- This cross beam carries the seam between two 12 mm deck plates on a 20 t cart. It also walls off a gassing battery from the electric cabinet ahead of it.
- Datum: y from the cart's centreline, z from the floor. The deck's underside is at z 628.
- Side rims: inner faces at y ±1,480, z 378 to 628.
- Girder webs: 12 thick at y ±356 and ±544, slotted from below up to z 503 where the beam crosses. The girders' bottom flanges, y 340 to 560 each side, have their top at z 290.
- Ribs: 10 thick at y ±913 and ±1,287, slotted from below up to z 580.
- A power connector, 54 wide and 25 high, passes through at y 0. It lies on a shelf 80 wide and 10 thick, top at z 505.
- A cable grommet for a 20 mm hole sits at y 820, z 596.
- Worst load: 98 kN spread over the outer metre of one side.
- 30 a year.

Outside the girders the beam is a cantilever. The 98 kN bearer gives 41 kN m where the outer arm begins. A 12 mm plate 250 mm deep, with a 250 mm strip of deck as its top flange, is stressed to about 190 MPa there. That calls for S355.

Between the girders the plate deepens to 338 mm and reaches down to their flanges, so it walls off the upper part of the bay, where the gas gathers. Outboard it rises to the rims' lower edge at z 378.

Laser cutting gives the outline and the half-lap slots in one pass. The slots are open at the top, down to z 503 for the webs and z 580 for the ribs, each 0.8 mm wider than its plate. The frame then locates itself before welding.

The connector's window leaves only 0.8 mm at the sides and top, a gap that can be caulked against gas. The shelf's slot joins it from below, so the shelf can be welded in.

CAD program (FreeCAD, mm):

```python
"""Middle beam, drawn lying flat: x here is the brief's y, y is its height z from the floor, and the thickness runs forward from z 0."""

import FreeCAD as App
import Part
from FreeCAD import Vector

SIDES = (1, -1)  # left (the brief's +y, here +x), then right
WIDTH = 3000
HEIGHT = 650
MAT, PLATE, RIB = 10, 12, 10
DECK_Z = HEIGHT - MAT - PLATE
RIM_Y = WIDTH / 2 - 10
RIM_T = 10
RIM_Z = DECK_Z - 250
INNER_Y = RIM_Y - RIM_T
TRACK_Y = 1100
SLOT_PLAY = 0.8
GIRDER_Y, GIRDER_W, GIRDER_Z, FLANGE_W = 450, 200, DECK_Z - 350, 220
WEB_Z = GIRDER_Z + PLATE
WEB_LAP_Z = DECK_Z - 125
WEBS_Y = [s * (GIRDER_Y + k * (GIRDER_W - PLATE) / 2) for s in SIDES for k in (-1, 1)]
RIB_LAP_Z = DECK_Z - 48
LOOM_AT = (820, 596)
LOOM_HOLE = 20
SHELF_W = 80
SHELF_Z = 505
HOUSING_AT = 187
RIBS_Y = [s * (TRACK_Y + k * HOUSING_AT) for s in SIDES for k in (-1, 1)]
SOCKET_W = 54
SOCKET_H = 25


def symmetric(*points):
    """An outline from its right half."""
    points = list(points) + [(-x, y) for x, y in reversed(points)]
    corners = [Vector(x, y, 0) for x, y in points]
    return Part.Face(Part.makePolygon(corners + corners[:1]))


def window(x0, x1, y0, y1):
    return Part.makeBox(x1 - x0, y1 - y0, PLATE, Vector(x0, y0, 0))


def lap_slots(places, thickness, z0, z1):
    half = (thickness + SLOT_PLAY) / 2
    return [window(at - half, at + half, z0, z1) for at in places]


def shelf_window(at, room):
    """The opening that a socket shelf is welded into, with that room round the socket."""
    half = (SHELF_W + SLOT_PLAY) / 2
    return [
        window(at - half, at + half, SHELF_Z - RIB, SHELF_Z + SLOT_PLAY),
        window(at - SOCKET_W / 2 - room, at + SOCKET_W / 2 + room, SHELF_Z, SHELF_Z + SOCKET_H + room),
    ]


def cross_beam():
    edge = GIRDER_Y + FLANGE_W / 2
    profile = symmetric((edge, WEB_Z), (edge + 25, RIM_Z), (INNER_Y, RIM_Z), (INNER_Y, DECK_Z))
    beam = profile.extrude(Vector(0, 0, PLATE))
    cuts = lap_slots(WEBS_Y, PLATE, WEB_LAP_Z, DECK_Z)
    cuts += lap_slots(RIBS_Y, RIB, RIB_LAP_Z, DECK_Z)
    cuts.append(Part.makeCylinder(LOOM_HOLE / 2, PLATE, Vector(*LOOM_AT, 0)))
    return beam.cut(cuts)


beam = cross_beam()
beam = beam.cut(shelf_window(0, SLOT_PLAY))  # caulked round the socket, to keep the battery's gas from the cabinet

result = beam.removeSplitter()
Part.show(result)
```
